Design the conductor that takes the middle phase's low-voltage current, 250,000 / 3 / 277 = 301 A, from its coil to the flexible connector under its bushing. It lies in transformer oil that already runs hot.

The datum is the connector's M10 bolt, seen from the front of the tank; the coil's M10 bolt is 338 mm to the left and 122 mm below. Connector and coil bar, 40 and 30 mm wide, both present their front faces in one upright plane.

The other phases' links lie in the same layer and are 30 mm high. One runs level, centred 40 mm below the datum, from 65 mm left onward. The other is centred 122 mm below and ends 83 mm left. Keep 10 mm of oil to both.

Insulating strips grip this link and the upper one, front and back, 235 mm to the left. In a short circuit neighbouring links push each other up and down with an estimated 460 N. One per transformer, 300 a year.

Both joints lie in one plane, so the link can be a flat piece without a fold. It is laser-cut from 4 mm copper ETP and tinned, which keeps the bolted faces from tarnishing.

A section of 30 × 4 mm carries 301 / 120 = 2.5 A/mm², modest for copper in hot oil.

The path drops from the connector, runs level 81 mm below it, then drops again to the coil's bolt. That level is midway between the two neighbours and leaves 11 mm of oil to each. Inside corners have a 5 mm radius and outside ones 35 mm, so the bar keeps its full width round the bends.

The bar stands on edge to the short-circuit force. Even with all 460 N at the middle of the 338 mm run, it sees 460 × 338 / 4 / (4 × 30² / 6) = 65 MPa. Laid flat, it would see over 400 MPa.

Each end has an 11 mm hole with 15 mm of copper beyond its centre, so the joint laps over a 30 mm square.

CAD program (OpenSCAD, mm):

```openscad
// X2 link, drawn as seen from the rear of the tank: +x is left as seen from the front. The origin is on the connector's bolt, and z = 0 is the link's front face.

$fn = 96;

CLEAR_10 = 11;
FLOOR_Z = 85;
LV_BUSHINGS = [for (k = [0:3]) [-195 - 80 * k, 840 + 160 * (k % 2)]];  // X0 to X3
LIMB_PITCH = 270;
WINDOW_H = 380;
PACKETS = [[120, 120], [90, 160]];  // width and stack of the core's steps
LIMB_W = PACKETS[0][0];
PHASE_YS = [LIMB_PITCH, 0, -LIMB_PITCH];
FOOT_T = 20;
FOOT_PAD_T = 5;
CORE_Z = FLOOR_Z + FOOT_T + FOOT_PAD_T;
CORE_MID_Z = CORE_Z + LIMB_W + WINDOW_H / 2;
COIL_H = 350;
COIL_Z1 = CORE_MID_Z + COIL_H / 2;
BAR_W = 30;
BAR_T = 4;
BAR_Y = 17;
FLEX_SPAN = 85;
LINK_TOPS = [for (b = LV_BUSHINGS) [b[0], b[1] - FLEX_SPAN]];
FINISH_HOLE = 38;
LINK_RUN_ZS = [for (k = [2, 1, 0]) COIL_Z1 + FINISH_HOLE + 41 * k];
BEND_R = 5;  // inside radius
eps = 0.01;

phase = 1;

y = LINK_TOPS[phase + 1][0];
z = LINK_TOPS[phase + 1][1];
end = PHASE_YS[phase] - BAR_Y - y;
hole = COIL_Z1 + FINISH_HOLE - z;
run = LINK_RUN_ZS[phase] - z;

// Points of a quarter arc from angle a to angle b.
function arc(centre, r, a, b, n = $fn / 4) =
    [for (i = [0:n]) centre + r * [cos(a + (b - a) * i / n), sin(a + (b - a) * i / n)]];

// A bar that goes down from the first hole, across at run and down to the second hole.
module bar_outline() {
    mid_r = BEND_R + BAR_W / 2;
    outer_r = BEND_R + BAR_W;
    bend_1 = [mid_r, run + mid_r];
    bend_2 = [end - mid_r, run - mid_r];
    polygon(concat(
        [[-BAR_W / 2, BAR_W / 2]],
        arc(bend_1, outer_r, 180, 270),
        arc(bend_2, BEND_R, 90, 0),
        [[end - BAR_W / 2, hole - BAR_W / 2], [end + BAR_W / 2, hole - BAR_W / 2]],
        arc(bend_2, outer_r, 0, 90),
        arc(bend_1, BEND_R, 270, 180),
        [[BAR_W / 2, BAR_W / 2]]
    ));
}

module link() {
    difference() {
        linear_extrude(BAR_T) bar_outline();
        for (p = [[0, 0], [end, hole]])
            translate([p[0], p[1], -eps])
                cylinder(d = CLEAR_10, h = BAR_T + 2 * eps);
    }
}

link();
```
